All the control gear of a small robot should be built up on the bench and dropped in as one unit, between two side walls 330.2 mm apart that have M6 bolts 33 mm above the floor and 89 mm fore and aft of the middle. From that middle, in millimetres to the left and to the rear, it carries a motor driver on M3 posts at 46, 36 and its mirror points, a fuse holder at 84, 56 and 40, 92, a small one at -34, 76 and -6, 76, cable clips at 121, 80 and its mirror points and at -93, 80, all with M4 screws undone from above, and a taped-on receiver. Batteries begin 117.5 mm fore and aft and their brackets 113.7 mm, the gear weighs under 1 kg, and 60 are built a year.

A shallow channel spans the bay and brings its own walls for the side bolts. I laser-cut it from 2.28 mm 5052-H32 and bend it twice; every hole is in the flat blank.

It is 329.4 mm wide, which leaves 0.4 mm at each side, so it drops in and the bolts pull the walls up without bending them far. At 202 mm long it stays 12.7 mm clear of the batteries' brackets.

The walls are 32 mm high with the 6.6 mm bolt holes 20 mm up. That leaves room for a nut above the bend, and puts the underside 13 mm over the chassis floor.

Nobody can reach under it once it is in. The nine M4 places are therefore 6 mm holes for rivet nuts, which need about 8 mm below the sheet and have it. The driver's posts are screwed on from below on the bench, through 3.4 mm holes.

The part in build123d (millimetres):

```python
"""Electronics tray.

The middle of its underside is the origin, 13 mm over the chassis floor; x runs to the left and y to the rear.
AXLE_Z, at which the side bolts lie, and TRAY_Z, the underside, are heights above the ground.
"""

from build123d import *

TYRE_D = 262  # over the lugs of a nominal 10 inch tyre
AXLE_Z = TYRE_D / 2
M3_HOLE = 3.4
M6_HOLE = 6.6
FIT_PLAY = 0.4  # at each side, between the tray and the bay's wall
CHASSIS_W = 381
MEMBER_W = 25.4
BAY_W = CHASSIS_W - 2 * MEMBER_W
TRAY_BOLT_Y = 89
SHEET_T, SHEET_R = 2.28, 2.5  # thickness and inside bend radius
TRAY_W, TRAY_L, TRAY_Z, TRAY_H = BAY_W - 2 * FIT_PLAY, 202, 111, 32
TRAY_NUT_HOLE = 6
CLIP_X = 132
CLIP_Y = 80
CLIP_REACH = 11
HARNESS_X = -104
FUSE_AT = (62, 74)
FUSE_SCREW_AT = (22, -18)
HOLDER_AT = (-20, 76)
HOLDER_SCREW_X = 14
POST_DX = 92
POST_DY = 72
SIDES = (-1, 1)
CORNERS = [(s, t) for s in SIDES for t in SIDES]


def folded(outside, inside, turns, thickness, radius):
    """Section of a folded sheet, from the corner points of its two faces. turns: 1 at each bend that the first face goes round, else -1."""
    with BuildSketch() as section:
        Polygon(*outside, *inside[::-1], align=None)
        for face, way in ((outside, 1), (inside, -1)):
            for corner, turn in zip(face[1:-1], turns):
                fillet(section.vertices().sort_by_distance((*corner, 0))[0], radius + thickness * (turn == way))
    return section.sketch


def mirrored(half):
    """The points of a symmetric section, from those of its right half."""
    return [(-x, y) for x, y in half[::-1]] + list(half)


def channel(width, height, thickness, radius):
    """Section of a U that stands on its web."""
    return folded(mirrored([(width / 2, 0), (width / 2, height)]), mirrored([(width / 2 - thickness, thickness), (width / 2 - thickness, height)]), (1, 1), thickness, radius)


POSTS = [(s * POST_DX / 2, t * POST_DY / 2) for s, t in CORNERS]
CLIP_SCREWS = [(s * (CLIP_X - CLIP_REACH), t * CLIP_Y) for s, t in CORNERS] + [(HARNESS_X + CLIP_REACH, CLIP_Y)]
BLOCK_HOLES, HOLDER_HOLES = [(s * FUSE_SCREW_AT[0], s * FUSE_SCREW_AT[1]) for s in SIDES], [(s * HOLDER_SCREW_X, 0) for s in SIDES]
FUSE_SCREWS = [(at[0] + x, at[1] + y) for at, holes in ((FUSE_AT, BLOCK_HOLES), (HOLDER_AT, HOLDER_HOLES)) for x, y in holes]
TRAY_HOLES = [(p, M3_HOLE) for p in POSTS] + [(p, TRAY_NUT_HOLE) for p in CLIP_SCREWS + FUSE_SCREWS]

with BuildPart() as tray:
    with BuildSketch(Plane.XZ):
        add(channel(TRAY_W, TRAY_H, SHEET_T, SHEET_R))
    extrude(amount=TRAY_L / 2, both=True)
    with BuildSketch(Plane.YZ):
        with Locations(*[(t * TRAY_BOLT_Y, AXLE_Z - TRAY_Z) for t in SIDES]):
            Circle(M6_HOLE / 2)
    extrude(amount=TRAY_W, both=True, mode=Mode.SUBTRACT)
    for at, d in TRAY_HOLES:
        with Locations(at):
            Hole(d / 2)

result = tray.part
```
